A robot's socket panel stands above its elbow motor, and this bracket carries the panel's left half, beside a partner on the right. Measured from the elbow axis and the frame's rim, it stands on two M4 threads, 51.5 mm left and 3.5 and 16.5 mm forward; the panel's underside is at 146.5 mm, with M3 screws 20 mm left and 88 mm forward, and 17 mm left and 21 mm rearward, and a 32 mm conduit thread passes through on the axis, with its locknut below. Two motors, 60 mm square and up to 96 mm high, stand on the axis and 77.3 mm forward, sockets and their nuts, whichever way these are turned, fill the space under the panel from 26 to 82 mm forward and 23.7 mm out, a cable clip's M3 screw sits 72 mm forward at 119 mm, the panel may be pushed sideways with 50 N for each bracket, and 1,000 a year are made.

The foot lies outside the motors and the panel above them, which makes a Z section: laser cut from 3 mm sheet and bent twice. Its upright leg stands 32 mm from the centreline, 2 mm clear of both motors.

At the foot the leg is only 24 mm wide, and it widens upward to 95 mm to reach the panel's front screw. A push of 50 N at 146.5 mm puts 7.3 N m on that narrow part. A section of 24 x 3 mm then sees about 200 MPa, which is why the steel is S355.

The top has a window for the sockets and their nuts, and half of a 32.5 mm hole for the conduit's thread. The window reaches 24.5 mm out, 0.8 mm past the nuts: at 23 mm, a nut that stops with a corner outward fouls its edge by 0.7 mm. The partner must have the same 24.5 mm before the brackets are made, and its designer is asked for it. A tongue runs rearward to the panel's back screw. The locknut clamps panel and bracket together round the hole, so the conduit pulls on steel and not on the panel alone. The M3 threads for panel and clip are cut in the sheet.

The part in build123d (millimetres):

```python
"""Left bracket. Its origin is on the elbow axis, 50 mm below the frame's rim; forward is -x, and left is -y."""

import math
from collections import namedtuple
from build123d import *

PITCH = {3: 0.5, 4: 0.7, 5: 0.8, 6: 1, 8: 1.25, 10: 1.5, 12: 1.75, 16: 2, 32: 1.5}
CLEAR = {3: 3.4, 4: 4.5, 5: 5.5, 10: 11}
POINT = math.tan(math.radians(20))  # of a 140 degree drill, for each mm of radius
DOWN = (0, 0, -1)
CUT = Mode.SUBTRACT
Holes = namedtuple("Holes", "spots way d depth kind through sink", defaults=("drill", True, None))


def pairs(xs, y):
    return [(x, side * y) for x in xs for side in (-1, 1)]


def level(spots, z):
    return [(x, y, z) for x, y in spots]


def tapped(spots, way, size, depth, through=False):
    return Holes(spots, way, size, depth, "tap", through)


def drilled_depth(holes):
    """How deep the full diameter of a blind hole is drilled, its thread or reamed length included."""
    return holes.depth + {"tap": 3 * PITCH.get(holes.d, 0), "ream": 1, "drill": 0}[holes.kind]


def drill_size(holes):
    return {"tap": round(holes.d - PITCH.get(holes.d, 0), 2), "ream": holes.d - 0.2, "drill": holes.d}[holes.kind]


CONDUIT_THREAD = 32
CONDUIT_HOLE = CONDUIT_THREAD + 0.5
Clip = namedtuple("Clip", "d wall width reach screw")  # a P-clip; its screw stands reach from the loop's middle
LEAD_CLIP = Clip(11, 1.2, 10, 11, 3)
BAND_H = 50
BRACKET_FOOT = (-22, 2)
BRACKET_SCREWS = pairs((-16.5, -3.5), 51.5)
CARRIER_Y = -38
PANEL_T = 3
PANEL_TOP = 199.5
PANEL_SCREWS = [*pairs([-88], 20), *pairs([21], 17)]
BRACKET_T, BRACKET_HALF, BRACKET_TOE, BRACKET_TONGUE, TONGUE_HALF = 3, 35, 55.5, 27, 23
BRACKET_TOP = PANEL_TOP - PANEL_T
BRACKET_FRONT, BRACKET_GAP, BRACKET_WINDOW = -93, 0.5, (-83, -25, 24.5)  # the window clears the corners of the sockets' nuts
BRACKET_EDGE = {  # the legs' front edges, as (x, z); the left one carries a clip, and the right one lets the lift motor's cables out
    -1: [(BRACKET_FRONT, 184), (-80, 154), (BRACKET_FOOT[0], 75)], 1: [(BRACKET_FRONT, 184), (-60, 170), (BRACKET_FOOT[0], 75)],
}
CLIP_SEATS = [((-72, BRACKET_T - BRACKET_HALF, 158), 1), ((-136, CARRIER_Y, 158), -1), ((-170, CARRIER_Y, 60), 1)]


def broken(points):
    """A profile of (r, z) corners; a third number breaks that corner with a chamfer."""
    out = []
    for before, corner, after in zip([points[-1], *points], points, [*points[1:], points[0]]):
        if len(corner) == 2:
            out.append(corner)
            continue
        for other in (before, after):
            share = corner[2] / math.dist(corner[:2], other[:2])
            out.append(tuple(a + (b - a) * share for a, b in zip(corner[:2], other[:2])))
    return out


def spun(points):
    return Solid.revolve(Face(Wire.make_polygon([(r, 0, z) for r, z in broken(points)])), 360, Axis.Z)


def turn(points, spots=((0, 0),), mode=Mode.ADD):
    """Revolves a profile about an upright axis at each spot."""
    with Locations(*spots):
        add(spun(points), mode=mode)


def drum(d, z0, z1, spots=((0, 0),), mode=Mode.ADD):
    turn([(0, z0), (d / 2, z0), (d / 2, z1), (0, z1)], spots, mode)


def prism(sketch, z0, z1, taper=0, mode=Mode.ADD):
    """Extrudes a sketch from z0 to z1; with taper it narrows on the way."""
    faces = [Pos(0, 0, z0) * (face if face.normal_at().Z * (z1 - z0) > 0 else -face) for face in sketch.faces()]
    extrude(Sketch(faces), abs(z1 - z0), taper=taper, mode=mode)


def cut_holes(*patterns):
    for holes in patterns:
        r, depth = holes.d / 2, holes.depth
        mouth = [(r, 0)]
        if holes.sink:
            wide, deep = holes.sink
            mouth = [(wide / 2, 0), (wide / 2, deep), (r, deep)] if deep else [(wide / 2, 0), (r, wide / 2 - r)]
        floor = [(0, depth)]
        if not holes.through:
            core, bottom = drill_size(holes) / 2, drilled_depth(holes)
            floor = [(core, depth), (core, bottom)] * (holes.kind != "drill") + [(0, bottom + core * POINT)]
        with Locations(*(Plane(spot, z_dir=holes.way).location for spot in holes.spots)):
            add(spun([(0, 0), *mouth, (r, depth), *floor]), mode=CUT)


def oblong(x0, x1, y0, y1, r):
    with BuildSketch() as sketch:
        with Locations(((x0 + x1) / 2, (y0 + y1) / 2)):
            RectangleRounded(abs(x1 - x0), abs(y1 - y0), r) if r else Rectangle(abs(x1 - x0), abs(y1 - y0))
    return sketch.sketch


def discs(d, spots=((0, 0),)):
    with BuildSketch() as sketch:
        with Locations(*spots):
            Circle(d / 2)
    return sketch.sketch


def on_side(spots, side):
    return [spot for spot in spots if spot[1] * side > 0]


def clip_hole(k, clip, depth):
    (x, y, z), tab = CLIP_SEATS[k]
    return tapped([(x, y, z + tab * clip.reach)], (0, -1, 0), clip.screw, depth, True)


def bracket_holes(side):
    return [tapped(level(on_side(PANEL_SCREWS, side), BRACKET_TOP), DOWN, 3, BRACKET_T, True)] + [clip_hole(0, LEAD_CLIP, BRACKET_T)] * (side < 0)


def bracket_openings():
    x0, x1, half = BRACKET_WINDOW
    return oblong(x0, x1, -half, half, 3) + discs(CONDUIT_HOLE)


def bracket_tongue(side):
    return oblong(-BRACKET_TONGUE, BRACKET_TONGUE, -TONGUE_HALF, TONGUE_HALF, 3) & oblong(-5, BRACKET_TONGUE, side * BRACKET_GAP, side * BRACKET_HALF, 0)


side = -1

t, (front, back) = BRACKET_T, BRACKET_FOOT
leg, low, high = side * (BRACKET_HALF - t / 2), BAND_H + t / 2, BRACKET_TOP - t / 2
with BuildPart() as sheet:
    with BuildSketch(Plane.YZ.offset(BRACKET_FRONT)):
        with BuildLine():
            FilletPolyline((side * BRACKET_TOE, low), (leg, low), (leg, high), (side * BRACKET_GAP, high), radius=1.5 * t)
        trace(line_width=t)
    extrude(amount=back - BRACKET_FRONT, dir=(1, 0, 0))
    with BuildSketch(Plane.XZ):
        Polygon((BRACKET_FRONT, BAND_H), (front, BAND_H), *BRACKET_EDGE[side][::-1], align=None)
    extrude(amount=BRACKET_TOE, both=True, mode=CUT)
    prism(bracket_tongue(side), BRACKET_TOP - t, BRACKET_TOP)
    prism(bracket_openings(), BRACKET_TOP - t, BRACKET_TOP, mode=CUT)
    drum(CLEAR[4], BAND_H, BAND_H + t, on_side(BRACKET_SCREWS, side), CUT)
    cut_holes(*bracket_holes(side))

result = sheet.part
```
